- Clamps the four arms of a small quadcopter from below and carries its battery. 2,000 a year.
- Datum: midway between the motors, X forward, Y left.
- Arms: 9.4 mm wide, at 51° to X, with M2 screws at (±22.0, ±21.5) and (±19.4, ±7.2). Their roots lie on this plate between x ±13 and ±22.5, and reach in to y ±3.6.
- Two M2 screw tips reach 1 mm into it at (32.8, ±6) and should locate it.
- Screws with heads up to 3.8 mm, above it, are fitted and driven from below at x −32.25, −6.75, 2.75 and 28.25, y ±12.75.
- A 16 mm strap passes over it at x 4.4 and down round the pack, which is 31 mm wide.
- Two 2.2 mm leads slope down through its plane between x −24 and −33, within y −2 to 6.
- Worst load: one arm root presses down with 95 N beside its inner screw.

This plate only has to hold the roots up against their screws, so it can be thin. Suppose a root bears on its inner edge alone, 3.6 mm from the screw. The 9.7 mm strip between the two windows then sees 95 x 3.6 / (7.5 x 1.5² / 6) = about 120 MPa. In 7075-T6 at 1.5 mm that leaves a factor of four.

Ears follow the arms out past the outer screws. Between them the plate is 32 mm wide, close to the pack's 31 mm, so the strap runs almost straight down. A notch open to the rear lets the leads through without threading the plug.

Eight 4 mm holes pass both the screws and the driver for the boards above, so these can be reached with the plate in place. Two windows over the pack take out weight.

It is drilled and routed from sheet in one set-up and anodised black.

The part in FreeCAD (millimetres):

```python
"""Bottom plate."""

import math
import FreeCAD as App
import Part
from FreeCAD import Vector

MOTOR_X, MOTOR_Y = 56, 63.5
ARM_ANGLE = 51  # between an arm and the centre line
BOTTOM_T = 1.5
M2_CLEAR = 2.2
INSIDE_R = 1.2  # least inside corner of a routed plate
INNER_SCREW = (19.4, 7.2)
OUTER_STATION = 54
WAIST_Y = 16
TAIL_Y = 15.3
EAR_W, EAR_END = 9, 50.7
BOTTOM_WINDOWS, WINDOW_CORNER = [(3.5, 0, 21, 17), (26.7, 0, 6, 17)], 2
ACCESS_D = 4  # for the driver, under each board and transmitter screw
BOTTOM_FRONT, BOTTOM_REAR, NOTCH_X, NOTCH_Y = 35, -36, -21, 7.5
BLOCK_SCREW = (32.8, 6)
ROTORS = {"front right": (1, -1, 51), "rear right": (-1, -1, 14), "rear left": (-1, 1, 27), "front left": (1, 1, 98)}  # side in x and y, blade angle
STACK_X, STACK_PATTERN = 15.5, 25.5  # 25.5 mm square, M2
VTX_X = -19.5
VTX_PATTERN = 25.5
ALONG = Vector(math.cos(math.radians(ARM_ANGLE)), math.sin(math.radians(ARM_ANGLE)), 0)
ACROSS = Vector(-ALONG.y, ALONG.x, 0)


def on_deck(station, across=0):
    """Plan position of a point of the front left arm; across counts toward midships."""
    p = Vector(MOTOR_X, MOTOR_Y, 0) - ALONG * station + ACROSS * across
    return p.x, p.y


def arm_edge(across, x=None, y=None):
    """Where a line along the front left arm crosses the given x or y."""
    x0, y0 = on_deck(0, across)
    return on_deck((x0 - x) / ALONG.x if y is None else (y0 - y) / ALONG.y, across)


def both_sides(half):
    """A closed outline from its half on +y; corners may carry a radius."""
    return [*half, *((p[0], -p[1], *p[2:]) for p in reversed(half) if p[1])]


def four(x, y):
    return [(sx * x, sy * y) for sx, sy, _ in ROTORS.values()]


def square(x, pitch):
    return [(x + a, b) for a, b in four(pitch / 2, pitch / 2)]


def outline(corners):
    """A face through corners (x, y, radius)."""
    points = [Vector(x, y, 0) for x, y, _ in corners]
    arcs = []
    for i, (_, _, radius) in enumerate(corners):
        p = points[i]
        back = (points[i - 1] - p).normalize()
        ahead = (points[(i + 1) % len(points)] - p).normalize()
        half_angle = back.getAngle(ahead) / 2
        reach = radius / math.tan(half_angle)
        middle = p + (back + ahead).normalize() * (radius / math.sin(half_angle) - radius)
        arcs.append((p + back * reach, middle, p + ahead * reach))
    edges = []
    for arc, following in zip(arcs, [*arcs[1:], arcs[0]]):
        edges.append(Part.Arc(*arc).toShape())
        edges.append(Part.makeLine(arc[2], following[0]))
    return Part.Face(Part.Wire(edges))


OUTER_SCREW = on_deck(OUTER_STATION)
STACK_HOLES, VTX_HOLES = square(STACK_X, STACK_PATTERN), square(VTX_X, VTX_PATTERN)
ACCESS_HOLES = [*STACK_HOLES, *VTX_HOLES]
BLOCK_HOLES = both_sides([BLOCK_SCREW])


def windows(rows):
    faces = []
    for x, y, length, width in rows:
        a, b = length / 2, width / 2
        faces.append(outline([(x + sx * a, y + sy * b, WINDOW_CORNER) for sx, sy in [(-1, -1), (1, -1), (1, 1), (-1, 1)]]))
    return faces


def ear():
    """Corners of the plate's ear under the front left arm root, from midships forward."""
    return [(*arm_edge(EAR_W / 2, y=WAIST_Y), 3), (*on_deck(EAR_END + 1.5, EAR_W / 2), 1.5), (*on_deck(EAR_END, EAR_W / 2 - 2), 1.5),
            (*on_deck(EAR_END, 2 - EAR_W / 2), 1.5), (*on_deck(EAR_END + 1.5, -EAR_W / 2), 1.5), (*arm_edge(-EAR_W / 2, y=TAIL_Y), INSIDE_R)]


def aft(corners):
    return [(-x, y, r) for x, y, r in reversed(corners)]


tail = [(NOTCH_X, NOTCH_Y - 2, 3), (NOTCH_X - 6, NOTCH_Y, 3), (BOTTOM_REAR, NOTCH_Y + 1.5, 2.5), (BOTTOM_REAR, WAIST_Y + 0.5, 3.5)]
nose = [(BOTTOM_FRONT - 1.5, WAIST_Y + 0.5, 4), (BOTTOM_FRONT, NOTCH_Y, 3)]
plate = outline(both_sides([*tail, *aft(ear()), *ear(), *nose])).extrude(Vector(0, 0, BOTTOM_T))
cutters = [Part.makeCylinder(M2_CLEAR / 2, BOTTOM_T, Vector(x, y, 0))
           for x, y in [*four(*OUTER_SCREW), *four(*INNER_SCREW), *BLOCK_HOLES]]
cutters += [Part.makeCylinder(ACCESS_D / 2, BOTTOM_T, Vector(x, y, 0)) for x, y in ACCESS_HOLES]
cutters += [window.extrude(Vector(0, 0, BOTTOM_T)) for window in windows(BOTTOM_WINDOWS)]

result = plate.cut(cutters)
Part.show(result)
```
